At each shoulder joint of a small robot, a coloured band marks where the arm turns and covers the gear behind it. It sits on a fixed spigot, 106 mm in diameter and 8 mm long, and the turning link, 109 mm across, begins 1 mm beyond the spigot's end. The band must not touch the link, may stand at most 1 mm proud of it, and will be stroked and knocked by students' hands; 240 are needed a year.

The band has to be round and stay clear of a link only 1 mm away. Turning it from 6061 tube holds both bore and width, with little waste and no tool to pay for. Paint gives the colour.

It is 8 mm wide, the full length of the spigot, and so keeps the whole 1 mm gap to the link. An outside diameter of 110 mm stands 0.5 mm proud of the link and leaves a wall of 2 mm.

The bore is 106.06 mm. That play is room for adhesive, which holds the ring without screws in so thin a wall. It is only 0.03 mm all round, which a coat of paint would fill, so the bore must be masked before painting. All four edges have 0.4 mm chamfers: outside for the hands, inside to start the ring on its spigot.

CAD program (CadQuery, mm):

```python
"""Ring 110."""

import cadquery as cq

RING_D = (110, 110, 96, 96, 91, 91, 80)
RING_W = 8
RING_WALL = 2
BOND = 0.06

d = RING_D[0]

half, bore = RING_W / 2, d - 2 * RING_WALL + BOND
ring = (
    cq.Workplane("XY")
    .workplane(offset=-half)
    .circle(d / 2)
    .circle(bore / 2)
    .extrude(RING_W)
    .edges("%CIRCLE")
    .chamfer(0.4)
)

result = ring
```
